- 1,000 a year, each closing the rear of a 38.1 mm bore air cylinder and admitting the air that drives its piston out.
- Datum: the tube's rear end, z positive into the tube.
- The tube has a 0.79 mm wall. It is pushed over this part and its end rolled inward for a permanent hold. An O-ring 35 × 1.5 mm seals the joint.
- The piston, with a flat face 36.8 mm across, stops against this part at z = 9. It can press with 1,800 N.
- A 1/8 NPT fitting enters along the axis from behind. Tightening it must not twist the rolled joint.
- Air at up to 17 bar pulls the part from the tube with 1,965 N.
- The cylinder is inserted front first into a 50 mm bore, whose mouth is at z = 4.9, so this part's body stays outside. 5 to 60 °C, dust and splashes.

This is a round part with an axial port, so I turn it from 6061-T6 bar. Only the two spanner flats are milled. They are 34.9 mm apart and 5 mm long, and let a fitter hold the cap while tightening the fitting.

The tube rolls into a groove 3 mm wide and 0.9 mm deep. Its side bears the pull on about 105 mm², so 1,965 / 105 = 19 MPa. Next to it, a 35.7 mm O-ring groove squeezes the 1.5 mm cord by 0.3 mm. A tapered end leads the shank into the tube. The model shows the cap after rolling, with its lip turned over the tube's end. It is turned with a plain shoulder at z = 0 instead, as the lip would stop the tube 0.7 mm short.

A 21 mm air room, 7 mm deep, lets air act on the piston while it rests on the cap. The ring left round it gives 690 mm² of contact: 1,800 / 690 = 2.6 MPa.

The body reaches 8 mm behind the tube. That leaves 10 mm of port thread, cut as straight 1/8-27 NPSF to accept the taper fitting.

The model, in CadQuery:

```python
"""Rear cap. Origin: the shoulder at the tube's end; the shank points along +Z."""

from math import radians, tan
import cadquery as cq

IN = 25.4
EDGE = 0.4  # broken edges
PORT_THREAD = (10.05, IN / 27, 8.75)  # 1/8-27 NPSF, ASME B1.20.3: the straight port that seals on a 1/8 NPT fitting
BORE = 1.5 * IN
TUBE_WALL = IN / 32
TUBE_D = BORE + 2 * TUBE_WALL
TUBE_LEAD, TUBE_LEAD_W = 1.5, 0.5  # 18 degrees; the mouth is 0.4 wider than the O-ring before it is squeezed
TUBE_LAND = TUBE_WALL - TUBE_LEAD_W
JOINT_W = 3  # the cap's groove
JOINT_DEPTH, JOINT_WALL = 0.9, 0.57  # the wall thins as it is rolled in
NOTCH = 1.0  # left by the roller that turns the cap's lip over
LIP_CREST, LIP_DROP = 0.5, 0.1  # the lip covers the tube's lead-in
SHANK_L, SHANK_PRESS = 6, 0.03  # beyond the groove
SHANK_LEAD, SHANK_LEAD_ANGLE = 1.2, 20
ORING_GROOVE_D, ORING_GROOVE_W, ORING_LAND = 35.7, 2.1, 1.5
SPIGOT_L = JOINT_W + SHANK_L
ORING_AT = JOINT_W + ORING_LAND + ORING_GROOVE_W / 2
CAP_CHAMFER = 0.8
CHAMBER_D = 21  # air room
REAR_BODY_L = 8
REAR_AF, REAR_FLAT_L, REAR_CHAMBER_L = 1.375 * IN, 5, 7


def half_section(points):
    """The (radius, z) outline of a round piece, to revolve about Z."""
    return cq.Workplane("XZ").polyline(points).close()


def spigot_outline(shoulder, rolled):
    """A cap from its rim to its inner face: lip, rolling groove, shank, O-ring groove and lead-in."""
    rim, shank, floor = TUBE_D / 2, (BORE + SHANK_PRESS) / 2, BORE / 2 - JOINT_DEPTH
    near, far = ORING_AT - ORING_GROOVE_W / 2, ORING_AT + ORING_GROOVE_W / 2
    lip = [(rim, -NOTCH), (rim - NOTCH, -NOTCH), (rim - LIP_DROP, LIP_CREST),
           (floor + JOINT_WALL, TUBE_LEAD), (floor + TUBE_LAND, 0)] if rolled else [(rim, 0)]
    points = [*lip, (floor, 0), (floor, JOINT_W), (shank, JOINT_W),
              (shank, near), (ORING_GROOVE_D / 2, near), (ORING_GROOVE_D / 2, far), (shank, far),
              (shank, SPIGOT_L - SHANK_LEAD), (shank - SHANK_LEAD * tan(radians(SHANK_LEAD_ANGLE)), SPIGOT_L)]
    return [(r, shoulder + z) for r, z in points]


rolled = True  # as after assembly; False gives the cap as turned, with a plain shoulder

port, floor = PORT_THREAD[0] / 2, SPIGOT_L - REAR_CHAMBER_L
cap = half_section([
    (TUBE_D / 2 - CAP_CHAMFER, -REAR_BODY_L), (TUBE_D / 2, -REAR_BODY_L + CAP_CHAMFER),
    *spigot_outline(0, rolled),
    (CHAMBER_D / 2 + EDGE, SPIGOT_L), (CHAMBER_D / 2, SPIGOT_L - EDGE), (CHAMBER_D / 2, floor),
    (port, floor), (port, -REAR_BODY_L + EDGE), (port + EDGE, -REAR_BODY_L),  # port for a 1/8 NPT fitting
]).revolve(360, (0, 0, 0), (0, 1, 0))

# Spanner flats
flats = (
    cq.Workplane("XY")
    .workplane(offset=-REAR_BODY_L)
    .rarray(1, REAR_AF + TUBE_D, 1, 2)
    .rect(TUBE_D, TUBE_D)
    .extrude(REAR_FLAT_L)
)

result = cap.cut(flats)
```
